Design the pivot for a swinging end stop on a robot's turret. The stop is a 25 mm plate with a 40.5 mm hole; it must swing freely under its own weight and can't be allowed to slide off. The turret's cast wall offers a 36 H7 hole, right through its 52 mm, with a flat face round it. In a crash the plate levers against a cheek and loads the pivot sideways with up to 165 kN, centred 13 mm from that face. The pivot must survive when the plate is replaced. It works in coal dust, and 500 a year are made.

At the wall's face the load bends the 36 mm section: 165 kN × 13 mm / 4,580 mm³ = 470 MPa, or about 550 with the shear. Mild steel would yield, so the pin is 42CrMo4, tempered to at least 650 MPa. It is round throughout and comes complete off a lathe, then is zinc-plated against damp.

The shank measures 36.06 mm over a length of 50 and is pressed into the wall. A small cone leads it in, and the shoulder of the 40 mm journal stops it at the right depth. The journal is 26 mm long, so the 25 mm plate keeps 0.5 mm of play on each side and falls back freely. A head 56 mm across and 8 mm thick keeps the plate on; to change the plate, the pin is driven out from behind.

The part in build123d (millimetres):

```python
"""Stop pin."""

import math
from typing import NamedTuple
from build123d import *

def turned(profile, plane=Plane.XY):
    """The solid of a profile [(r, z), ...] about the plane's Z axis."""
    with BuildPart() as part:
        with BuildSketch(Plane(plane.location * Plane.XZ.location)):
            with BuildLine():
                Polyline(*profile, close=True)
            make_face()
        revolve(axis=Axis(plane.origin, plane.z_dir))
    return part.part


def machine(features):
    """Takes the features out of the part that is being built."""
    for feature in features:
        add(feature.solids(), mode=Mode.SUBTRACT, clean=False)


DOG_WALL = 52
DOG_THICK = 25
DOG_PLAY = 0.5
DOG_PIN = 40
DOG_PIN_SEAT = 36
LOW, HIGH, LEAD_ANGLE = -1, 1, 20


class Turned(NamedTuple):
    """Steps (diameter, length) outside and inside, from z = start upward; outer corners are chamfered by `edge`.
    Where the outside enters a seal or a press fit it has a lead-in cone instead: `leads` is {(step, LOW or HIGH end): depth}."""
    start: float
    outside: list
    inside: list = ()
    edge: float = 0.5
    features: list = ()
    leads: dict = {}

    def spans(self, steps):
        z = self.start
        return [(d, z, z := z + length) for d, length in steps]

    def contour(self, steps, side=1):
        """Points (r, z) up the outside (1) or the bore (-1)."""
        spans, points = self.spans(steps), []
        for k, (d, z0, z1) in enumerate(spans):
            for end, z in ((LOW, z0), (HIGH, z1)):
                proud = not 0 <= k + end < len(spans) or side * (d - spans[k + end][0]) >= 4 * self.edge + 1
                deep = long = self.edge if d and proud else 0
                if side > 0 and (k, end) in self.leads:
                    deep = self.leads[k, end]
                    long = deep / math.tan(math.radians(LEAD_ANGLE))
                points += ([(d / 2, z - end * long)] + [(d / 2 - side * deep, z)] * bool(deep))[::end]
        return points

    def build(self, *cuts):
        outside = self.contour(self.outside)
        inside = self.contour(self.inside, -1) or [(0, outside[0][1]), (0, outside[-1][1])]
        with BuildPart() as part:
            add(turned(outside + inside[::-1]))
            for cut in cuts:
                add(cut, mode=Mode.SUBTRACT)
            machine(self.features)
        return part.part


STOP_PIN = Turned(2 - DOG_WALL, [(DOG_PIN_SEAT + 0.06, DOG_WALL - 2), (DOG_PIN, DOG_THICK + 2 * DOG_PLAY), (56, 8)], leads={(0, LOW): 1})

result = STOP_PIN.build()
```
